- Back of a two-stick radio, where the fingers hold it.
- Datum: seam z = 0, z away from the pilot, y up from the grips' tips, x as seen from behind.
- Front shell: spigots 4.4 across, 1 high, at (±66, 13), (±46, 87), (±31, 33), for 2 x 8 tapping screws driven from behind.
- Gimbals at (±42, 60), 36.6 across, reach z = 11.5. Wiring behind the central board reaches z = 4.
- Cell 41.5 x 30 x 6, centred at y = 53, changed without opening the shells. Its plug pair, 10 x 5.9 x 4.5, lies above it; the lead comes from the board.
- Door 37 x 69 x 1.6, bevelled 0.6 round its inner face to clear the corner of its seat, centred at y = 58, with screws at (6, 27) and (0, 89).
- Beeper on the board at (8.7, 80.8).
- USB-C socket at x = 7 and power slider at x = -8 cross the seam in the lower wall.
- 10,000 a year.

The cell must come out while the shells stay closed, so the back has its own bay with a floor between cell and board. The floor's face is at z = 7.4 and it is 1.6 mm thick, which clears the wiring by 1.8 mm. Up to the door's seat the bay is 7 mm deep for the 6 mm cell. It is 54 mm long, so the plug pair fits above the cell. One port in the floor passes the lead and a round one passes the beeper's sound.

The door lies flush in a seat with 0.25 mm all round, and a nick at its lower edge takes a fingernail.

The cheeks are 22 mm deep and the bridge 16, so the fingers find a step at the inner side of each gimbal. Screw wells go down to 3 mm from the seam, which lets 8 mm screws reach the front bosses. It is moulded in ABS with 2 mm walls; the seam openings need no slides.

The model, in FreeCAD:

```python
"""Rear shell."""

import math
import FreeCAD as App
import Part
from FreeCAD import Vector

WALL, SHELL_DRAFT = 2, 1.5
INSIDE_R, STEP_R = WALL / 2, 0.6  # corners inside the shells: between walls, and at low steps
SIDE_R, SIDE_CENTRE = 174.5, (-99, 23)  # arc of a flank
TOP_R, TOP_CENTRE = 228, (0, -127)  # arc of the shoulders
BRIDGE_W, BRIDGE_FROM, BRIDGE_TO = 84, 18.5, 97
SCALLOP_FROM, SCALLOP_TO, SCALLOP_D = 15, 78, 0.9  # thumb-sized hollow along each flank
REAR = (22, 16, 11, 8, 4, 3.5, 35, ((28.9, 106), (21, 91.3), (21, 32.3), (69.1, -3)))
BACK_Z = REAR[1]
SHELL_SCREWS = [(s * x, y) for x, y in ((66, 13), (46, 87), (31, 33)) for s in (1, -1)]
DOOR_SCREWS = [(6, 27), (0, 89)]  # one off centre, so that the door fits one way only
BOSS_D, PILOT_D, CLEAR_D, WELL_BOSS_D, HEAD_ROOM, SPIGOT, SCREW_SEAT = 4.4, 1.6, 2.3, 7.2, 4.4, 1, 3
RADIO_BOARD_Z = 1.6
KEY_PLAY = 0.2
OVERRUN = 0.4
POWER_SWITCH = (8, 23.6)
SLIDER_W = 6
SLIDER_T = 3.5
USB_X = -7
USB_W = 8.9
USB_H = 3.2
CELL_PORT = (-10.5, 80.5)
CELL_PORT_W = 7.5
BAY_W, BAY_L, BAY_Y, BAY_FLOOR, BAY_WALL = 32, 54, 58, 7.4, 1.6
DOOR_W, DOOR_L, DOOR_T = 37, 69, 1.6
SEAT_R = BAY_WALL / 2
NICK_W, NICK_D, NICK_H = 8, 0.9, 1.2  # in the seat below the door, for a fingernail; it also takes the vestige of the door's gate
BEEPER = (8.7, 80.8)
SOUND_PORT = 5.4
SWITCH_W = 3.7
SWITCH_TRAVEL = 2
ORIGIN, X_AXIS, Y_AXIS, Z_AXIS = Vector(0, 0, 0), Vector(1, 0, 0), Vector(0, 1, 0), Vector(0, 0, 1)


def slope(degrees):
    return math.tan(math.radians(degrees))


def rectangle(x, y, width, length, radius=0):
    """Corners (x, y, radius) of a rectangle centred on x, y."""
    w, h = width / 2, length / 2
    return [(x - w, y - h, radius), (x + w, y - h, radius), (x + w, y + h, radius), (x - w, y + h, radius)]


def outline(corners, z=0, inset=0):
    """Closed wire at z from counterclockwise (x, y, radius) corners, moved inward by the inset."""
    points = [Vector(x, y, z) for x, y, _ in corners]
    bends = []
    for i, (_, _, radius) in enumerate(corners):
        before = (points[i] - points[i - 1]).normalize()
        after = (points[(i + 1) % len(points)] - points[i]).normalize()
        inward = Vector(-before.y - after.y, before.x + after.x, 0) * (1 / (1 + before.dot(after)))
        corner = points[i] + inward * inset
        r = radius - inset if radius else 0
        reach = r * math.tan(before.getAngle(after) / 2)
        bends.append((corner - before * reach, corner + inward * (r - r / inward.Length), corner + after * reach))
    edges = []
    for i, (start, middle, end) in enumerate(bends):
        if corners[i][2]:
            edges.append(Part.Arc(start, middle, end).toShape())
        edges.append(Part.LineSegment(end, bends[(i + 1) % len(bends)][0]).toShape())
    return Part.Wire(edges)


def prism(corners, half):
    """Straight body that reaches half its length to each side of the XY plane."""
    return Part.Face(outline(corners, -half)).extrude(Vector(0, 0, 2 * half))


def hang(corners, top, depth, draft):
    """A body that reaches down from the outline at the top and narrows by the draft."""
    return Part.makeLoft([outline(corners, top), outline(corners, top - depth, depth * slope(draft))], True, True)


def turned(corners):
    """Body of revolution about z from (r, z, radius) corners."""
    body = Part.Face(outline(corners)).revolve(ORIGIN, Y_AXIS, 360)
    return body.rotated(ORIGIN, X_AXIS, 90)


def meeting_edges(shape, a, b):
    """Edges of the shape along which the surfaces of a and b cross."""
    found = []
    for e in shape.Edges:
        middle = Part.Vertex(e.valueAt((e.FirstParameter + e.LastParameter) / 2))
        if all(s.Shells[0].distToShape(middle)[0] < 0.005 for s in (a, b)):
            found.append(e)
    return found


def disc(centre, radius, height, edge, lean=SHELL_DRAFT):
    """A drafted round slab with a rounded rim: the flanks and shoulders are parts of such rims."""
    slab = turned([(0, 0, 0), (radius, 0, 0), (radius - height * slope(lean), height, edge), (0, height, 0)])
    return slab.rotated(ORIGIN, Z_AXIS, 225).translated(Vector(centre[0], centre[1], 0))


def radio_body(sizes, wall=0):
    """Outside of a half shell, or with a wall the room in it: two cheeks and the bridge between them."""
    high, low, flank, shoulder, crown, sill, bevel, line = sizes

    hollow_lean = 120 / high
    scallop = hang(rectangle(70, (SCALLOP_FROM + SCALLOP_TO) / 2, 30, SCALLOP_TO - SCALLOP_FROM + 1.5 * wall + 1),
                   high + 1, high + 2, SHELL_DRAFT)
    # the disc starts 2 below the seam, with its radius given at the seam
    hollow = disc(SIDE_CENTRE, SIDE_R - SCALLOP_D - wall + 2 * slope(hollow_lean), high + 4, 0, hollow_lean)
    scallop = scallop.cut(hollow.translated(Vector(0, 0, -2)))

    plan = [(90, line[0][1], 0), (*line[0], 0), (*line[1], 7), (*line[2], 7), (*line[3], 0), (90, line[-1][1], 0)]
    waist = low - 0.4 * wall
    top = high - wall if wall else high + 0.3
    waist_inset = wall + waist * slope(SHELL_DRAFT)
    cheek = Part.makeLoft([outline(plan, 0, wall),
                           outline(plan, waist, waist_inset),
                           outline(plan, top, waist_inset + (top - waist) * slope(bevel))], True, True)
    if wall:  # both edges of the bevel, along the inner line
        cheek = cheek.makeFillet(INSIDE_R, [e for e in cheek.Edges
                                            if e.BoundBox.ZLength < 0.01 and e.CenterOfMass.z > 1
                                            and e.CenterOfMass.x < 80 and e.CenterOfMass.y < line[0][1] - 5])
    cheek = cheek.common(disc(SIDE_CENTRE, SIDE_R - wall, high - wall, flank - wall))
    cheek = cheek.common(disc(TOP_CENTRE, TOP_R - wall, high + 0.2 - wall, shoulder - wall))
    keep = Part.makeBox(200, 200, 100, Vector(-50, 0, -50))
    cheek = cheek.common(keep.rotated(ORIGIN, X_AXIS, -0.6).translated(Vector(0, wall, 0)))
    whole = cheek
    cheek = whole.cut(scallop)
    if wall:  # the rim of the hollow, then the corners in the grip's tip and in the shoulder
        cheek = cheek.makeFillet(STEP_R, [e for e in meeting_edges(cheek, whole, scallop) if e.CenterOfMass.z > 1])
        from_seam = [e for e in cheek.Edges if e.CenterOfMass.z > 1 and min(v.Z for v in e.Vertexes) < 0.01]
        corners = [Part.Vertex(90, 0, 0), Part.Vertex(90, line[0][1], 0)]
        cheek = cheek.makeFillet(INSIDE_R, [min(from_seam, key=lambda e: e.distToShape(c)[0]) for c in corners])

    lean = (low - wall) * slope(SHELL_DRAFT)
    bridge = prism([(BRIDGE_FROM + wall, 0, 0), (BRIDGE_TO - wall, 0, 0),
                    (BRIDGE_TO - wall - lean, low - wall, crown - wall),
                    (BRIDGE_FROM + wall + lean, low - wall, sill - wall)], BRIDGE_W / 2 + wall)
    bridge = bridge.rotated(ORIGIN, Vector(1, 1, 1), 120)  # x to y, y to z, z to x
    for s in (1, -1):  # the bridge's top corners end inside the cheeks
        x = s * (line[0][0] + 2 + wall + 10)
        bridge = bridge.cut(Part.makeBox(20, 20, high, Vector(x - 10, BRIDGE_TO - 17, 0)))
    return bridge.multiFuse([cheek, cheek.mirror(ORIGIN, X_AXIS)]).removeSplitter()


def post(x, y, z, d, height=26, draft=0.6):
    """A drafted boss or core pin with its small end at z; it grows upward."""
    r = d / 2
    return Part.makeCone(r, r + height * slope(draft), height, Vector(x, y, z))


def pilot(x, y, z, depth):
    """Hole for a tapping screw that goes down from z, with a lead-in at its mouth."""
    r = PILOT_D / 2
    return turned([(0, z - depth, 0), (r - 0.05, z - depth, 0), (r + 0.03, z - 0.3, 0), (r + 0.3, z, 0),
                   (0, z, 0)]).translated(Vector(x, y, 0))


def ports(side):
    """Openings in the seam for the power slider and the USB socket. Their places are given with x as the pilot sees it and z toward the pilot; side -1 turns both round for this shell."""
    slider = rectangle(side * POWER_SWITCH[0], side * (RADIO_BOARD_Z - SWITCH_W / 2),
                       SLIDER_W + SWITCH_TRAVEL + 2 * OVERRUN, SLIDER_T + 2 * KEY_PLAY)
    usb = rectangle(side * USB_X, side * (RADIO_BOARD_Z - USB_H / 2),
                    USB_W + 2 * KEY_PLAY, USB_H + 2 * KEY_PLAY, 1.4)
    return [prism(hole, WALL / 2 + 0.3).rotated(ORIGIN, X_AXIS, 90).translated(Vector(0, BRIDGE_FROM + WALL / 2, 0))
            for hole in (slider, usb)]


def tray(width, length, floor, radius, edge):
    """A drafted pocket in the back, centred on the cell's bay, with a rounded floor."""
    pocket = hang(rectangle(0, BAY_Y, width, length, radius), BACK_Z + 0.1, BACK_Z + 0.1 - floor, 1)
    return pocket.makeFillet(edge, [e for e in pocket.Edges if e.CenterOfMass.z < floor + 0.01])


def rear_openings():
    """Cell bay with its ports, door seat with its nick, and screw wells."""
    nick_z = BACK_Z - NICK_H
    plan = rectangle(0, BAY_Y - DOOR_L / 2 - NICK_D + 1.5, NICK_W, 3, 1)
    nick = Part.makeLoft([outline(plan, nick_z),
                          outline(plan, BACK_Z + 0.1, -(NICK_H + 0.1) * slope(3))], True, True)
    nick = nick.makeFillet(0.3, [e for e in nick.Edges if e.CenterOfMass.z < nick_z + 0.01])
    cuts = [tray(BAY_W, BAY_L, BAY_FLOOR, 1.5, INSIDE_R),
            tray(DOOR_W + 0.5, DOOR_L + 0.5, BACK_Z - DOOR_T, 3.2, SEAT_R),
            nick]
    cuts.append(Part.makeBox(CELL_PORT_W, CELL_PORT_W - 1, BAY_WALL,
                             Vector(CELL_PORT[0] - CELL_PORT_W / 2, CELL_PORT[1] - (CELL_PORT_W - 1) / 2,
                                    BAY_FLOOR - BAY_WALL)))
    cuts.append(Part.makeCylinder(SOUND_PORT / 2, BAY_WALL, Vector(BEEPER[0], BEEPER[1], BAY_FLOOR - BAY_WALL)))
    cuts += [post(x, y, SCREW_SEAT, HEAD_ROOM) for x, y in SHELL_SCREWS]
    cuts += [pilot(x, y, BACK_Z - DOOR_T, 5.5) for x, y in DOOR_SCREWS]
    return cuts


# Its z points away from the pilot
ledge = BACK_Z - DOOR_T - BAY_WALL
cell_tray = tray(BAY_W + 2 * BAY_WALL, BAY_L + 2 * BAY_WALL, BAY_FLOOR - BAY_WALL, 1.5 + BAY_WALL, INSIDE_R + BAY_WALL)
door_tray = tray(DOOR_W + 0.5 + 2 * BAY_WALL, DOOR_L + 0.5 + 2 * BAY_WALL, ledge, 3.2 + BAY_WALL, SEAT_R + BAY_WALL)
bay = cell_tray.fuse(door_tray).removeSplitter()
bay = bay.makeFillet(INSIDE_R, [e for e in meeting_edges(bay, cell_tray, door_tray)
                                if abs(e.CenterOfMass.z - ledge) < 0.01])

inside = radio_body(REAR, WALL)
room = inside.cut(bay)
room = room.makeFillet(STEP_R, meeting_edges(room, inside, bay))
for x, y in SHELL_SCREWS:
    room = room.cut(post(x, y, 0, WELL_BOSS_D))
for x, y in DOOR_SCREWS:
    room = room.cut(post(x, y, BAY_FLOOR, BOSS_D + 1))

shell = radio_body(REAR).cut(room)
for opening in rear_openings():
    shell = shell.cut(opening)
for x, y in SHELL_SCREWS:
    shell = shell.cut(Part.makeCylinder(BOSS_D / 2 + 0.15, SPIGOT, Vector(x, y, 0)))
    shell = shell.cut(Part.makeCylinder(CLEAR_D / 2, SCREW_SEAT, Vector(x, y, 0)))
for port in ports(-1):
    shell = shell.cut(port)

result = shell.removeSplitter()
Part.show(result)
```
